- Closes a rotor oil pump and carries its rear bearing; 1,500 a year.
- Datum: shaft axis at the body joint; z outward, y up; millimetres.
- Body: Ø116 face, Ø72 pocket and Ø83.4 O-ring groove about the rotor axis (0, 4); on Ø97 there, M6 threads at 10/130/250° and Ø8 dowels at 45/225°.
- Rotor ends need balancing against the pocket floor's ports: R16 (shaft) to R30 (rotor axis), between lines from (±0.3, −16) at +67° and −23°, with 6 wide grooves on R27.5 (rotor axis) to ±69°.
- 6302 bearing, pressed against the Ø20 shaft's shoulder, z 10–23: floats 0.6 each way, leaves with this part; inner ring Ø23.6.
- End cover: Ø74 at z 32, Ø41.9 spigot, 42 × 2 O-ring, M6 screws at 0/120/240° on Ø61.
- Shut outlet: 16.5 bar within the groove, 1,560 N on the bearing; oil 80 °C.
- Leakage drains to suction (−x); mark clockwise rotation.

The cover has to seal the rotors and hold the bearing true to the pocket. I sand cast it in iron, which expands nearly like the steel bearing. An aluminium bore would loosen by 42 × 11×10⁻⁶ × 60 = 0.03 mm from 20 to 80 °C.

The bearing bore and dowel holes are finished in one set-up, as together they place the shaft. The bore's floor lies at z 9.4, which gives the 0.6 mm float. Its 21 mm shaft hole is smaller than the inner ring, so a puller on the end threads draws the bearing by that ring and not through the balls.

The wear face is ground and repeats the body's ports 3 mm deep. A 5 mm hole drains the bearing room to suction.

Each body screw carries 1.65 MPa × 5,463 mm² / 3 = 3.0 kN. The 13 mm disc leaves 5 mm of iron under their sunk heads. A 1.5 mm recess squeezes the end O-ring by 25%, and a raised arrow shows the rotation.

The part in build123d (millimetres):

```python
"""Cover. A puller on the drum's three threads, pressing on the shaft's centre, draws it off: its floor takes the bearing along by the inner ring."""

from math import atan2, cos, degrees, pi, radians, sin, tan
from build123d import *

DRAFT = 1.5
STOCK = 2.5
EDGE = 0.5
MOUTH = 0.3
M6 = (6, 1, 5)
M6_CLEAR = 6.6
M6_DEPTH = 15
GLAND_W = 2.7
GLAND_H = 1.5
LOBES = 4
OFFSET = 4
ROTOR_D = 72
LOBE_CIRCLE_R = 36
ROOT_R = 30.5
SLIDE_PLAY = 0.03
KIDNEY_IN_R = 16
KIDNEY_OUT_R = 30
KIDNEY_FILLET = 5.2
KIDNEY_LAP = 0.3
TIMING_W, TIMING_H, TIMING_ANGLE = 6, 3, 69  # a lobe laps each groove's end by 0.2 at dead centre
TIMING_R = ROOT_R - TIMING_W / 2
BARREL_D = 116
SHAFT_HOLE = 21
DRAIN_D = 5
REAR_D = 42
REAR_WALL = 10
END_GAP = 0.6  # the front bearing locates the shaft; the rear one floats this far each way
REAR_FLOOR = REAR_WALL - END_GAP
COVER_T, DRUM_D, DRUM_TOP = 13, 74, 32
COVER_PCD, COVER_ANGLE, DOWEL_ANGLE, SINK_D, SINK_H, SINK_MOUTH = 97, 10, 45, 11.5, 8, 0.2
DOWEL_D = 8
END_PCD = 61
DRAIN_X = -18
ARROW = [(16, 0), (4, 3.5), (5, 1.3), (-6, 1.3), (-12, 4), (-13, 2), (-9.5, 0)]  # upper half
ARROW_R, ARROW_H = 47.5, 1


def circle_points(d, count, start=0, up=0):
    turns = [radians(start + 360 * k / count) for k in range(count)]
    return [(d / 2 * cos(t), up + d / 2 * sin(t)) for t in turns]


COVER_HOLES = circle_points(COVER_PCD, 3, COVER_ANGLE, OFFSET)
DOWEL_HOLES = circle_points(COVER_PCD, 2, DOWEL_ANGLE, OFFSET)
END_HOLES = circle_points(END_PCD, 3)
LEAN = tan(radians(DRAFT))


def turned(*outline):
    """A solid of revolution about z; the outline is (diameter, z)."""
    with BuildPart() as part:
        with BuildSketch(Plane.XZ):
            Polygon(*[(d / 2, z) for d, z in outline], align=None)
        revolve(axis=Axis.Z)
    return part.part


def point_length(d):
    return d / 2 / tan(radians(59))


def drill_depth(thread, depth):
    return depth + 2.5 * thread[1]


def tapped(thread, depth):
    """A countersunk blind thread down from z = 0, with its tap drill's hole."""
    d, _, core = thread
    end = drill_depth(thread, depth)
    return turned((0, 0), (d + 2 * MOUTH, 0), (d, -MOUTH), (d, -depth), (core, -depth), (core, -end), (0, -end - point_length(core)))


def rim(part, plane):
    """The square outer edges of a machined face, without the blunt ones where it runs out in a blend."""
    wires = ShapeList(f.outer_wire() for f in part.faces().filter_by(plane) if plane.contains(f.center()))
    return wires.sort_by(SortBy.LENGTH)[-1].edges().filter_by(GeomType.BSPLINE, reverse=True)


def kidneys(stock=0):
    """Both ports of the rotor pocket. They end at the contacts that shut the largest and the smallest cell."""
    pitch_r, half = (LOBES + 1) * OFFSET, pi / (LOBES + 1)
    start = degrees(atan2(pitch_r - LOBE_CIRCLE_R * cos(half), LOBE_CIRCLE_R * sin(half)))
    apex = Vector(KIDNEY_LAP, OFFSET - pitch_r) + Vector(KIDNEY_FILLET, KIDNEY_FILLET).rotate(Axis.Z, start)
    with BuildSketch() as sketch:
        with Locations((0, OFFSET)):
            Circle(KIDNEY_OUT_R - KIDNEY_FILLET)
        Circle(KIDNEY_IN_R + KIDNEY_FILLET, mode=Mode.SUBTRACT)
        with Locations(apex):
            Rectangle(ROTOR_D, ROTOR_D, start, align=Align.MIN, mode=Mode.INTERSECT)
        offset(amount=KIDNEY_FILLET - stock)
        mirror(about=Plane.YZ)
    return sketch.sketch


def timing_grooves():
    """They carry the kidneys' ends on to the lobes' flanks, so that a cell is shut off only at its dead centres."""
    with BuildSketch() as sketch:
        with BuildLine(mode=Mode.PRIVATE) as path:
            CenterArc((0, OFFSET), TIMING_R, -TIMING_ANGLE, 2 * TIMING_ANGLE)
        SlotArc(path.edge(), TIMING_W)
        mirror(about=Plane.YZ)
    return sketch.sketch


def cover_casting():
    """The cover as cast: z points away from the rotors, the origin lies on the shaft."""
    with BuildPart() as part:
        with BuildSketch(Plane.XY.offset(-STOCK)):
            with Locations((0, OFFSET)):
                Circle(BARREL_D / 2 + STOCK * LEAN)
        extrude(amount=COVER_T + STOCK, taper=DRAFT)
        fillet(part.edges().sort_by(Axis.Z)[-1], 1)
        with BuildSketch(Plane.XY.offset(COVER_T)):
            Circle(DRUM_D / 2 + (DRUM_TOP - COVER_T) * LEAN)
        extrude(amount=DRUM_TOP - COVER_T + STOCK, taper=DRAFT)
        fillet(part.edges(Select.LAST).filter_by(GeomType.CIRCLE).sort_by(Axis.Z)[0], 2)
        with BuildSketch(Plane((0, OFFSET + ARROW_R, COVER_T))):
            Polygon(*ARROW, *[(x, -y) for x, y in ARROW[-2:0:-1]], align=None)
        extrude(amount=ARROW_H, taper=10)
    return part.part


cut = Mode.SUBTRACT
gland_d, gland_z = REAR_D + 2 * GLAND_W, DRUM_TOP - GLAND_H
with BuildPart() as part:
    add(cover_casting())
    split(bisect_by=Plane.XY)
    split(bisect_by=Plane.XY.offset(DRUM_TOP), keep=Keep.BOTTOM)
    chamfer(rim(part, Plane.XY) + rim(part, Plane.XY.offset(DRUM_TOP)), EDGE)
    add(turned((0, 0), (SHAFT_HOLE, 0), (SHAFT_HOLE, REAR_FLOOR), (REAR_D, REAR_FLOOR), (REAR_D, gland_z - MOUTH),
               (REAR_D + 2 * MOUTH, gland_z), (gland_d, gland_z), (gland_d, DRUM_TOP), (0, DRUM_TOP)), mode=cut)
    with Locations((0, 0, COVER_T)), Locations(*COVER_HOLES):
        CounterBoreHole(M6_CLEAR / 2, SINK_D / 2, SINK_H)
        CounterSinkHole(SINK_D / 2, SINK_D / 2 + SINK_MOUTH, SINK_H, counter_sink_angle=90)
    with Locations(*DOWEL_HOLES), Locations(Rot(180, 0, 0), (0, 0, COVER_T)):
        CounterSinkHole((DOWEL_D + SLIDE_PLAY) / 2, DOWEL_D / 2 + MOUTH, counter_sink_angle=90)
    with Locations((0, 0, DRUM_TOP)), Locations(*END_HOLES):
        add(tapped(M6, M6_DEPTH), mode=cut)
    # Shadow ports feed the cells from this end too and balance the rotors; the bearing room drains into the suction one
    with BuildSketch():
        add([kidneys(), timing_grooves()])
    extrude(amount=TIMING_H, mode=cut)
    with Locations((DRAIN_X, 0)):
        Hole(DRAIN_D / 2)

result = part.part
```
